Parts at 600 V lie behind this cover on the front of a drive 149 mm wide; it keeps fingers out, must be earthed by its screws, and comes off with a screwdriver, 1200 a year. The drive's side walls end in one plane; seen from the front, from the middle of the drive's underside, the cover meets 4.2 tapping screws from below at x = ±60, 11 mm behind that plane, and one from above at x = 13, 17 mm behind it, on a boss 289 high. A hinged flap begins at a height of 290.3, a terminal under the drive begins 21 mm behind the plane, and two 3 mm lamps shine out at x = -64.5, at heights of 255 and 267.

Steel gives an earthed guard, and 1 mm DC01 is enough for a cover that rests on both side walls. It is laser cut, folded to a flat U and powder coated; the lower screw seats are masked, so that these two screws earth it.

The face is 149 wide and ends at a height of 290, just under the flap. The lower edge turns back under the drive by 19 mm from the walls' plane, 2 mm short of the terminal. The upper edge turns back by 24 mm, which leaves 7 mm of sheet behind the centre of its screw hole. All three holes are 4.6.

Two shallow notches in each side edge let a blade lift off a cover that sticks. There are two 3 mm holes for the lamps, and a tab 16 wide is cut free in the face above each lower screw.

The model, in CadQuery:

```python
"""Wide front: x from the middle, y up from the drive's underside, z forward from the drive's back; the side walls end at z = 269."""

import cadquery as cq

BEND_R = 1  # inside radius
SMALL_CLEAR = 4.6
DRIVE_D = 270
WIDE = 149
FRONT_H, THIN = 290, 1
FRONT_NOTCH, FRONT_NOTCHES = (3, 8), (103, 160)
FRONT_TAB_W, FRONT_TAB_YS, FRONT_TAB_SLIT = 16, (6, 22), 1.5  # tabs cut free above the foot screws
LAMP_X = 10
DRIVE_LAMPS = (255, 267)
FRONT_SCREW = (13, 252)
FOOT_SCREWS = [(-60, 258), (60, 258)]
BOTH = (-1, 1)

back = FRONT_SCREW[1] - 7
outer_r = BEND_R + THIN

# folded sheet: section in y, z
part = (
    cq.Workplane("YZ", origin=(-WIDE / 2, 0, 0))
    .moveTo(FRONT_H, back)
    .lineTo(FRONT_H, DRIVE_D - outer_r)
    .tangentArcPoint((FRONT_H - outer_r, DRIVE_D), relative=False)
    .lineTo(outer_r - THIN, DRIVE_D)
    .tangentArcPoint((-THIN, DRIVE_D - outer_r), relative=False)
    .lineTo(-THIN, DRIVE_D - 20)
    .lineTo(0, DRIVE_D - 20)
    .lineTo(0, DRIVE_D - outer_r)
    .tangentArcPoint((BEND_R, DRIVE_D - THIN), relative=False)
    .lineTo(FRONT_H - outer_r, DRIVE_D - THIN)
    .tangentArcPoint((FRONT_H - THIN, DRIVE_D - outer_r), relative=False)
    .lineTo(FRONT_H - THIN, back)
    .close()
    .extrude(WIDE)
)

foot_holes = cq.Workplane("XZ").pushPoints(FOOT_SCREWS).circle(SMALL_CLEAR / 2).extrude(THIN)
part = part.cut(foot_holes)

side, (root, tip) = FRONT_TAB_W / 2, FRONT_TAB_YS
slit = [(side, tip), (side, root), (side + FRONT_TAB_SLIT, root), (side + FRONT_TAB_SLIT, tip + FRONT_TAB_SLIT)]
slit += [(-u, v) for u, v in reversed(slit)]
for x, _ in FOOT_SCREWS:
    part = part.cut(
        cq.Workplane("XY", origin=(x, 0, DRIVE_D - THIN)).polyline(slit).close().extrude(THIN)
    )

screw_hole = (
    cq.Workplane("XZ", origin=(0, FRONT_H, 0))
    .pushPoints([FRONT_SCREW])
    .circle(SMALL_CLEAR / 2)
    .extrude(THIN)
)
part = part.cut(screw_hole)

sheet = cq.Workplane("XY", origin=(0, 0, DRIVE_D - THIN))
notches = (
    sheet.pushPoints([(s * WIDE / 2, y) for s in BOTH for y in FRONT_NOTCHES])
    .rect(*FRONT_NOTCH)
    .extrude(THIN)
)
part = part.cut(notches)  # for a blade, to lift it off

lamps = sheet.pushPoints([(LAMP_X - WIDE / 2, y) for y in DRIVE_LAMPS]).circle(3 / 2).extrude(THIN)
part = part.cut(lamps)  # lamps: ready, DC link

result = part
```
